Behind the deck of a tracked orchard robot, an opening in the hull's lid gives access to the motor drive and its terminals. Design its cover; ten are needed a year.

Measured from the opening's centre:
- The opening is 260 mm across the machine and 128 mm along it, with corners of 12 mm.
- M6 nuts are fixed under the lid at 141 mm to each side and 50 mm ahead and behind.
- A rubber gasket 1.5 mm thick lies between, and is to be squeezed to about 1.3 mm.
- The deck's rails end 89 mm ahead, and the lid ends 86 mm behind. Screw heads on the lid leave 323 mm across.

Water drips from the deck and mud is thrown up. One person takes the cover off in the field with a spanner.

A flat plate is enough: nothing stands above the opening's rim, and the gasket does the sealing. It is laser cut from 3 mm aluminium and coated. At 302 x 156 mm it weighs 0.38 kg, where steel of that thickness would weigh 1.1 kg, so it is easily held in one hand while the screws go in.

The plate overlaps the opening by 21 mm at the ends, where the M6 screws pass, and by 14 mm along the long sides. The four 6.6 mm holes lie 10 mm from the plate's edge and 11 mm from the opening, so the gasket has rubber on both sides of each screw. Corners of 10 mm leave nothing sharp.

The four M6 screws alone would make for quick access, but they stand 282 mm apart on the long sides, and the gasket would hardly be squeezed midway between them. To press solid rubber from 1.5 to 1.3 mm takes about 0.5 N/mm2, or 7 N on each millimetre of the 14 mm rim. Under that load half the plate's width, even if held stiffly at both ends, would bow by about 9 mm, so such a cover couldn't be relied on to keep water out there.

So each long side has three M4 hexagon screws more, in 4.5 mm holes 7 mm from the plate's edge: one in the middle and one 70 mm to each side of it. Each end has one too, midway between its two M6 screws and in line with them. Those are 100 mm apart, and under 10.5 N on each millimetre of the 21 mm rim a strip as wide as before would bow by about 0.2 mm, which is the whole squeeze. The gasket's designer is asked for the same eight holes, and the lid's designer for eight M4 nuts fixed under them. Between screws 70 mm apart the plate bows by less than 0.1 mm. Access takes twelve screws, and a 7 mm spanner beside the 10 mm one. The squeeze is still least midway between the screws, and a splash test has to show that it is enough.

The model, in CadQuery:

```python
"""Hatch."""

import cadquery as cq

HULL_SHEET = 3.04
CLEAR = {2: 2.4, 2.5: 2.9, 3: 3.4, 4: 4.5, 5: 5.5, 6: 6.6, 8: 9}
HATCH = (260, 128)
HATCH_RIM = 14
HATCH_SCREWS = (282, 100)
HATCH_SEAL_SCREWS = [(x, side * (HATCH[1] + HATCH_RIM) / 2) for side in (-1, 1) for x in (-70, 0, 70)] + [(side * HATCH_SCREWS[0] / 2, 0) for side in (-1, 1)]  # M4, to squeeze the gasket between the M6 ones


def hatch_plate(t):
    return (
        cq.Workplane("XY")
        .box(HATCH_SCREWS[0] + 20, HATCH[1] + 2 * HATCH_RIM, t, centered=(True, True, False))
        .edges("|Z")
        .fillet(10)
        .faces(">Z")
        .workplane(origin=(0, 0, t))
        .rect(*HATCH_SCREWS, forConstruction=True)
        .vertices()
        .hole(CLEAR[6])
        .faces(">Z")
        .workplane(origin=(0, 0, t))
        .pushPoints(HATCH_SEAL_SCREWS)
        .hole(CLEAR[4])
    )


result = hatch_plate(HULL_SHEET)
```
